In each leg of a vibratory feeder, this piece is the stiff lower half, bent to and fro by a piezo plate bonded to each face. Heights are from its foot: two M8 bolts, 34 mm apart, hold it to a machined seat at 10 mm, and two more at 90 mm hold a leaf spring, 65 mm wide and 3.6 mm thick, whose lower edge must stand square at 80 mm; each joint is 20 mm high, and the plates, 65 × 48 × 0.8 mm on 71 × 54 mm insulators, sit midway between them. At full stroke ±816 N acts square to the faces at 120 mm, about 130 times a second, and the bonded ceramic may see no more than its 25 MPa of precompression; 1,200 are needed a year, for dry indoor use.

The ceramic's limit sets the thickness. At the plates' lower end, 26 mm up, the moment is 816 N × 94 mm = 77 N·m. A section 65 × 9.6 mm has a modulus of 998 mm³, so the steel sees 77 MPa and the ceramic, at 60/205 of its stiffness, about 22 MPa. At 7 mm thick it would be over 40.

The steel itself peaks at 82 MPa, at the edge of the lower joint. I choose 42CrMo4, hardened, for endless bending and firm bolt faces. The outline is laser cut, 65 × 100 mm with 2 mm corners, and the faces are ground after hardening so that the bond is even.

A rebate 20 mm high and 2 mm deep across the top gives the leaf a shoulder at 80 mm. It sets the leg's length and keeps the leaf straight. The four holes are 9 mm, clear of the M8 bolts.

CAD program (FreeCAD, mm):

```python
"""Bender core. 
The leaf stands in a rebate at its top, which sets the leg's length and keeps it straight."""

import FreeCAD as App
import Part
from FreeCAD import Vector

CLEAR = {3: 3.4, 4: 4.5, 8: 9, 12: 13}
LEG_W = 65
LEG_CORNER = 2
CORE_L, CORE_T, REBATE = 100, 9.6, 2
LAP, BOLT_SPAN = 20, 34
JOINT_LOW = LAP / 2
JOINT_MID = CORE_L - LAP / 2
BOLT_XS = (-BOLT_SPAN / 2, BOLT_SPAN / 2)


def bolted_plate(length, thickness, rows, hole):
    """A plate as wide as a leg, from y = 0 up, with a pair of holes in each row."""
    plate = Part.makeBox(LEG_W, length, thickness, Vector(-LEG_W / 2, 0, 0))
    corners = [e for e in plate.Edges if e.BoundBox.ZLength > thickness / 2]
    plate = plate.makeFillet(LEG_CORNER, corners)
    holes = [Part.makeCylinder(hole / 2, thickness + 2, Vector(x, y, -1))
             for x in BOLT_XS for y in rows]
    return plate.cut(holes)


core = bolted_plate(CORE_L, CORE_T, (JOINT_LOW, JOINT_MID), CLEAR[8])
# the rebate's cutter runs out past the plate's sides, top and underside
core = core.cut(Part.makeBox(2 * LEG_W, 2 * LAP, 2 * REBATE,
                             Vector(-LEG_W, CORE_L - LAP, -REBATE)))

result = core
Part.show(result)
```
